- Insulates a TO-247 power semiconductor from an earthed aluminium heat sink in a UPS, and passes its heat on. The hottest is a thyristor of 44 W; the live parts belong to a bus of ±360 V.
- Datum: the axis of the M3 screw that clamps the device to the sink. The circuit board lies 21 mm below.
- Device: its case reaches 7.95 mm to each side, 6.15 up and 14.8 down.
- Three legs run down to the board, 5.45 mm apart. Their knees reach 6.25 mm to each side. Below these the legs' near side lies 4.5 mm in front of the device's back.
- Live legs must keep 5.5 mm from the sink.
- Devices stand side by side at a pitch of 24 mm or more.
- 72,000 are needed a year.

Alumina does both jobs: it insulates, and it conducts heat far better than plastic film of equal thickness. Pressing and firing forms the plate with its hole and rounded corners, which would be slow to cut in the hard ceramic.

It is 1 mm thick. Below their knees the legs are then 4.5 + 1 = 5.5 mm from the sink. With paste on both faces I estimate 0.35 K/W, so 44 W × 0.35 = 15 K across it, to be tested.

The width of 23.5 mm reaches 5.5 mm past the outer knees, and still leaves 0.5 mm between neighbours at the 24 mm pitch.

The plate goes down 21 mm from the screw and stands on the board. It so covers the sink behind the legs all the way, and cannot sink out of line. Upward it reaches 12 mm, 5.85 mm past the case. The 3.4 mm hole clears the M3 screw.

The model, in FreeCAD:

```python
"""Sink pad, drawn lying flat: the screw's axis is Z, and the circuit board lies toward -Y."""

import FreeCAD as App
import Part
from FreeCAD import Vector

CLEARANCE = {3: 3.4, 4: 4.5, 5: 5.5}
DEVICE_Z = 21
PAD_T = 1
PAD_W, PAD_TOP = 23.5, 12  # an insulator stands on the board, and reaches so far above the fixing hole

pad = Part.makeBox(PAD_W, DEVICE_Z + PAD_TOP, PAD_T, Vector(-PAD_W / 2, -DEVICE_Z, 0))
corners = [e for e in pad.Edges if e.BoundBox.ZLength > PAD_T / 2]
pad = pad.makeFillet(1, corners)
pad = pad.cut(Part.makeCylinder(CLEARANCE[3] / 2, PAD_T + 2, Vector(0, 0, -1)))

result = pad
Part.show(result)
```
